This is the wall-mounted half of an outdoor isolator's enclosure. A lid that carries the switch closes it. Heights are from the wall; x and y are from the centre.

- Lid rim: 96.8 mm square, its face at 62 mm. It carries a 2 mm gasket, 97.8 mm square, to be squeezed 25% along a closed line inside the screws.
- Four M3.5 lid screws on an 84 mm square. Their shoulders stop at 54 mm on heat-set brass inserts, 7 mm long and 4.8 mm across without the knurls, which are melted into the plastic.
- Conduit threads: M32 x 1.5 at x 0, height 26 mm, in the −y wall; two M25 x 1.5 at x ±20, height 33 mm, in the +y wall. Plug washers need flat, upright seats.
- The switch hangs down to 38 mm.
- Fixing: 4 to 5 mm screws; unused places stay sealed. Four push-in caps close the places used: each has a bead 10.05 mm across and goes in 5.2 mm.
- Seat for an earth connector with one ST 3.5 screw; drains that can be opened on site.
- IP66, −25 to +40 °C, 50,000 a year.

At 50,000 a year, with threads and seats on every side, this is an injection moulding. Flame-retardant polycarbonate stays tough in the cold.

I give the entries over 6 mm of thread, but a whole wall that thick would sink. So the wall is cored from the back into two skins, the inner one 1.6 mm, and stays solid round the entries. Leaders on the back carry plastic from a central sprue to those bosses. Slides core the entries, which are tapped afterwards; a flat land squares up the drafted wall for each washer.

A bead 1 mm wide tops out at 60.5 mm. Under a rim at 62 mm it leaves the gasket 1.5 mm, the 25% asked for. It passes inside the four screw columns, which are blind, so a leak down a screw can't reach the wiring.

Eight cups take wall screws. Each is closed by a 1.2 mm skin, so unused ones stay sealed. Two drain knock-outs work the same way. A wall screw pierces its skin, so a cap pressed into the 10 mm bore closes that cup; it leaves 3.8 mm of the 9 mm depth for the screw's head. The earth seat is a ribbed boss with a 2.9 mm pilot hole.

The part in build123d (millimetres):

```python
"""Back box."""

from math import radians, tan
from build123d import *

DRAFT = 0.6
WALL = 2
SLOPE = tan(radians(DRAFT))
SIDES = (-1, 1)
CUT = Mode.SUBTRACT
BOX_W, BOX_H, BOX_R = 101, 63, 7
LIP_W, LEDGE_Z, ROOM_W = 98.9, 60, 88.6
BEAD_W, BEAD_H = 1, 0.5
BACK_Z, FLOOR_Z = 4, 6.5
HOLLOW_OUT, HOLLOW_IN, HOLLOW_Z = 96.8, 91.8, 57  # the double wall is cored from the back
SCREW_PITCH, COLUMN_R = 84, 4.4
COLUMN_CORE, CORE_AT, CORE_Z = 8.8, 43.4, 44
INSERT_D, INSERT_L, INSERT_Z, INSERT_MOUTH = 4.8, 7, 54, 6
CUP_PAIR, CUP_D, CUP_BORE, CUP_PIT = ((27.3, 33.6), (37.5, 21.2)), 13, 10, 6
CUP_Z, CUP_SEAT_Z, SKIN_Z = 17.5, 8.5, 5.2
DRAIN_X, DRAIN_Y, DRAIN_D, DRAIN_Z, ARCH_H = 17.5, 40.5, 6.5, 10, 7.8
EARTH_X, EARTH_EDGE, EARTH_L, EARTH_D, WEB = -39.5, -34.3, 22, 6.6, 1.3
SPRUE_D, LEADER_W, LEADER_H, LEADER_X = 5, 5, 1.5, 8
ENTRY_Y = 50.4
ENTRY_L = 6.2
ENTRY_LAND = 3
PLUG_BRIM = 2
NEAR_D = 32
NEAR_Z = 26
FAR_D = 25
FAR_X = 20
FAR_Z = 33
PILOT_D = 2.9
CORNERS = [(i * SCREW_PITCH / 2, j * SCREW_PITCH / 2) for j in SIDES for i in SIDES]
CUPS = [(i * x, j * y) for x, y in CUP_PAIR for i in SIDES for j in SIDES]
ENTRIES = [(Plane((0, -ENTRY_Y, NEAR_Z), (1, 0, 0), (0, -1, 0)), NEAR_D),
           *[(Plane((i * FAR_X, ENTRY_Y, FAR_Z), (1, 0, 0), (0, 1, 0)), FAR_D) for i in SIDES]]


def level(z):
    return Plane.XY.offset(z)


def drafted(sketch, z0, z1, mode=Mode.ADD, taper=DRAFT):
    """Extrudes a sketch from height z0 to z1, up or down, narrowing by the draft."""
    solids = [Solid.extrude(face, (0, 0, abs(z1 - z0))) for face in sketch.faces()]
    if taper:
        solids = [solid.draft(solid.faces().sort_by(Axis.Z)[1:-1], Plane.XY, taper) for solid in solids]
    add([Pos(0, 0, z0) * (solid if z1 > z0 else solid.mirror(Plane.XY)) for solid in solids], mode=mode)


def block(x0, x1, y0, y1, z0, z1, mode=Mode.ADD, xs=(1,), ys=(1,), rows=(0,)):
    """Drafted ribs or pockets, mirrored by the signs in xs and ys, and repeated at each y in rows."""
    with BuildSketch() as outline:
        with Locations([(i * (x0 + x1) / 2, row + j * (y0 + y1) / 2) for i in xs for j in ys for row in rows]):
            Rectangle(abs(x1 - x0), abs(y1 - y0))
    drafted(outline.sketch, z0, z1, mode)


def pad(length, width, radius, z0, z1, mode=Mode.ADD, at=((0, 0),), taper=DRAFT):
    """Drafted pads or pockets with round corners."""
    with BuildSketch() as outline:
        with Locations(*at):
            RectangleRounded(length, width, radius)
    drafted(outline.sketch, z0, z1, mode, taper)


def post(diameter, z0, z1, mode=Mode.ADD, at=((0, 0),), taper=DRAFT):
    """Drafted round bosses or holes."""
    with BuildSketch() as outline:
        with Locations(*at):
            Circle(diameter / 2)
    drafted(outline.sketch, z0, z1, mode, taper)


def room(grown=0):
    """Outline of the wiring room, which passes inside the four screw columns."""
    with BuildSketch() as outline:
        Rectangle(ROOM_W + 2 * grown, ROOM_W + 2 * grown)
        with GridLocations(SCREW_PITCH + 2 * COLUMN_R, SCREW_PITCH + 2 * COLUMN_R, 2, 2):
            RectangleRounded(4 * COLUMN_R - 2 * grown, 4 * COLUMN_R - 2 * grown, COLUMN_R - grown, mode=CUT)
    return outline.sketch


stock = 0

feeds = [Vector(0, -ROOM_W / 2), *[Vector(i * LEADER_X, ROOM_W / 2) for i in SIDES]]
with BuildPart() as hollow:  # between the two skins of the wall and inside the columns, clear of the entries
    pad(HOLLOW_OUT, HOLLOW_OUT, BOX_R - 2, 0, HOLLOW_Z)
    pad(HOLLOW_IN, HOLLOW_IN, 3, HOLLOW_Z, BACK_Z, CUT)
    post(2 * INSERT_D, HOLLOW_Z, CORE_Z, CUT, CORNERS)
    pad(COLUMN_CORE, COLUMN_CORE, 3, BACK_Z, CORE_Z, at=[(i * CORE_AT, j * CORE_AT) for i in SIDES for j in SIDES])
    for plane, d in ENTRIES:
        x, y, z = plane.origin
        radius, flare = d / 2 + PLUG_BRIM + 0.5, (BOX_H - z) * SLOPE
        with BuildSketch(Plane.XZ.offset(-y)):
            with Locations((x, z)):
                Circle(radius)
                Polygon((-radius, 0), (radius, 0), (radius + flare, BOX_H - z), (-radius - flare, BOX_H - z), align=None)
        extrude(amount=6, both=True, mode=CUT)
    pad(LEADER_W, 2 * ENTRY_L, 1, FAR_Z, BACK_Z - LEADER_H - 0.3, CUT, [1.1 * feed for feed in feeds])  # webs through which the entry bosses are packed
with BuildPart() as box:
    pad(BOX_W, BOX_W, BOX_R, BOX_H, 0)
    pad(LIP_W, LIP_W, BOX_R - (BOX_W - LIP_W) / 2, BOX_H, LEDGE_Z, CUT)
    drafted(room(BEAD_W), LEDGE_Z, LEDGE_Z + BEAD_H, taper=0)  # sealing bead
    drafted(room(), LEDGE_Z + BEAD_H, FLOOR_Z, CUT)
    fillet(box.faces().filter_by(Plane.XY).sort_by(Axis.Z)[1].edges(), 0.8)
    add(hollow.part, mode=CUT)
    post(INSERT_MOUTH, LEDGE_Z, INSERT_Z, CUT, CORNERS)
    post(INSERT_D, INSERT_Z, INSERT_Z - INSERT_L - 1, CUT, CORNERS, taper=0)
    # wall-screw cups, tied in pairs and to the side walls
    post(CUP_D, FLOOR_Z, CUP_Z, at=CUPS)
    first, second = map(Vector, CUP_PAIR)
    along = second - first
    middle = (first + second) / 2 + along.normalized().rotate(Axis.Z, -90) * (CUP_D + CUP_BORE) / 4
    with BuildSketch(level(FLOOR_Z)):
        for i in SIDES:
            for j in SIDES:
                with Locations((i * middle.X, j * middle.Y)):
                    Rectangle(along.length, WEB, rotation=-i * j * along.get_angle(Vector(1, 0)))
                with Locations((i * (ROOM_W / 2 - 1), j * second.Y)):
                    Rectangle(2.5, 6)
    extrude(amount=CUP_Z - FLOOR_Z, taper=DRAFT)
    post(CUP_BORE, CUP_Z, CUP_SEAT_Z, CUT, CUPS)
    post(CUP_PIT, CUP_SEAT_Z, SKIN_Z, CUT, CUPS)
    post(CUP_D, BACK_Z, 0, at=CUPS)  # feet
    post(CUP_BORE, 0, BACK_Z, CUT, CUPS)
    post(SPRUE_D, BACK_Z, 0)  # stub of the sprue, and flow leaders from it to the webs
    for feed in feeds:
        with Locations(Plane((0, 0, BACK_Z), feed, (0, 0, 1))):
            Box(feed.length, LEADER_W + 1, LEADER_H, align=(Align.MIN, Align.CENTER, Align.MAX))
    # ribbed seat for an earth connector
    for y in (-EARTH_L / 2, 0, EARTH_L / 2):
        block(-ROOM_W / 2, EARTH_EDGE, y - WEB / 2, y + WEB / 2, FLOOR_Z, CUP_Z)
    for x, top in ((EARTH_X, CUP_Z), (EARTH_EDGE, CUP_Z + 1.5)):
        pad(WEB, EARTH_L + 3, 0.5, FLOOR_Z, top, at=[(x, 0)])
    post(EARTH_D, FLOOR_Z, CUP_Z, at=[(EARTH_X, 0)])
    post(PILOT_D, CUP_Z, FLOOR_Z, CUT, [(EARTH_X, 0)])
    post(EARTH_D - 2, CUP_Z, CUP_Z - 1, CUT, [(EARTH_X, 0)], taper=30)
    # drain knock-outs, and their arches in the outer skin
    drains = [(i * DRAIN_X, -i * DRAIN_Y) for i in SIDES]
    post(DRAIN_D + WALL, FLOOR_Z, DRAIN_Z, at=drains)
    post(CUP_PIT, DRAIN_Z, SKIN_Z, CUT, drains)
    for i in SIDES:
        with BuildSketch(Plane.XZ.offset(i * BOX_W / 2)):
            with Locations((i * DRAIN_X, 0)):
                Trapezoid(DRAIN_D + 0.3, 2 * ARCH_H, 89)
            fillet(vertices().group_by(Axis.Y)[-1], 3)
        extrude(amount=-i * (BOX_W - HOLLOW_IN - 2) / 2, mode=CUT)
    for plane, d in ENTRIES:  # conduit threads, each with a land that squares up the drafted wall
        with BuildSketch(plane):
            Circle(d / 2 + ENTRY_LAND)
        extrude(amount=-1)
        with Locations(plane):
            Hole((d - stock) / 2, ENTRY_L + 1)

result = box.part
```
